Every mains-powered laboratory instrument we ship, 2,000 a year, must show its maker, serial number and ratings (100 to 240 V, 150 W) on its back for its whole life. The place for them is a flat plastic wall that leans forward by 12.5 degrees, with a free area 200 mm wide and 85 mm high between the air outlet and the rounded top edge. Mains parts stand behind this wall, so it must stay closed, and users wipe it with 70% ethanol.

The ratings must stay readable and the wall behind them must stay whole. A riveted or screwed plate would need holes into the mains space, so I chose a label that is bonded on.

It is cut on a steel-rule die from 0.2 mm PET film, which stands ethanol. Film this thin lies flat on the wall and leaves little edge for a cloth to catch. The corners have a 2 mm radius, because a sharp corner is the first place where a label peels.

At 110 x 55 mm it has room for the maker's name, ratings and serial number, and leaves 45 mm free on each side of the area, so it can be placed by hand.

The part in CadQuery (millimetres):

```python
"""Rating plate."""

import cadquery as cq

PLATE = (110, 55, 0.2)

result = cq.Workplane("XY").box(*PLATE, centered=(True, True, False)).edges("|Z").fillet(2)
```
